The turning shell of a drone's lift motor joins the propeller, the shaft and a ring of magnets, and runs at up to 6,000 rpm with 118 N of upward pull and 3 N m. Depths count from its top face. The shaft has a 12.04 mm press seat and a 16 mm head that rests on the top face, with a 0.5 mm bevel in the corner between them. The propeller's hub is held by four M3 screws on a 24 mm circle, at 60 degrees to either side of one diameter. The magnet ring is 70.4 mm outside and lies from 7.5 to 24.5 mm down; fixed coils, all outside a 41 mm circle, come up to 6 mm below the top, the fixed bearing housing in their middle, 30 mm across, comes up to 8 mm below it, and the fixed rim below starts at 25 mm. The motor heats up and must draw air past its coils, but spray must not fall in from above. We need 1,200 a year.

Runout would shake the propeller, so I turn the shaft's bore, the magnet seat and the top face on one axis, in 6061-T6, which keeps the spinning mass low. The shaft is pressed into a 12 mm bore, and its head takes the propeller's pull.

The roof is 3 mm thick, which leaves 3 mm above the coils. Round the shaft a 30 mm boss thickens it to 7 mm, for the press fit and for the M3 threads. The magnet ring is bonded in a 70.44 mm seat against a shoulder. Outside it the skirt is about 1.5 mm thick, enough because the steel ring carries its own spinning load.

The top stays closed against spray. Ten slots, 3 mm high, are cut through the wall just under the roof with a 20 mm disc cutter. The posts between them throw air out as they turn, and so draw it up through the coils.

The part in FreeCAD (millimetres):

```python
"""Motor bell. Heights count up from the motor's seat; the top face lies at z = 38."""

import FreeCAD as App
import Part
from FreeCAD import Vector
from math import cos, radians, sin

LEAD_IN = 0.5
MOTOR_D = 74
MOTOR_H = 38
RING_D = 70.4
RING_H = 17
BELL_Z, BELL_ROOF, BELL_BOSS_D, BELL_BOSS_Z = 13.5, 3, 30, 31
BELL_VENTS, BELL_VENT_D, BELL_VENT_R, BELL_VENT_W, BELL_VENT_Z = 10, 20, 41, 3, 33  # the posts between the slots fling air out, and so draw it through the windings
SHAFT_SEAT_D = 12
SHAFT_ROOT = 0.5
HUB_PCD = 24
HUB_SCREW_ANGLES = (60, 120, 240, 300)


def polar(r, angle):
    return r * cos(radians(angle)), r * sin(radians(angle))


def turned(*profile):
    """A solid of revolution about z, from (radius, z) corners."""
    points = [Vector(r, 0, z) for r, z in profile]
    face = Part.Face(Part.makePolygon(points + points[:1]))
    return face.revolve(Vector(0, 0, 0), Vector(0, 0, 1), 360)


RING_Z = BELL_Z
BELL_PROFILE = (
    (SHAFT_SEAT_D / 2, BELL_BOSS_Z), (BELL_BOSS_D / 2, BELL_BOSS_Z), (BELL_BOSS_D / 2, MOTOR_H - BELL_ROOF), (RING_D / 2 - 1.5, MOTOR_H - BELL_ROOF), (RING_D / 2 - 1.5, RING_Z + RING_H), (RING_D / 2 + 0.02, RING_Z + RING_H),
    (RING_D / 2 + 0.02, BELL_Z + LEAD_IN), (RING_D / 2 + LEAD_IN, BELL_Z), (MOTOR_D / 2 - 0.3, BELL_Z), (MOTOR_D / 2 - 0.3, MOTOR_H - 7), (MOTOR_D / 2, MOTOR_H - 6), (MOTOR_D / 2, MOTOR_H - 1.2), (MOTOR_D / 2 - 1.2, MOTOR_H), (SHAFT_SEAT_D / 2 + SHAFT_ROOT + 0.1, MOTOR_H), (SHAFT_SEAT_D / 2, MOTOR_H - SHAFT_ROOT - 0.1),
)
HUB_SCREWS = [polar(HUB_PCD / 2, a) for a in HUB_SCREW_ANGLES]

bell = turned(*BELL_PROFILE)
for x, y in HUB_SCREWS:
    bell = bell.cut(Part.makeCylinder(1.5, MOTOR_H + 1, Vector(x, y, 0)))
for i in range(BELL_VENTS):
    x, y = polar(BELL_VENT_R, i * 360 / BELL_VENTS)
    bell = bell.cut(Part.makeCylinder(BELL_VENT_D / 2, BELL_VENT_W, Vector(x, y, BELL_VENT_Z - BELL_VENT_W / 2)))

result = bell
Part.show(result)
```
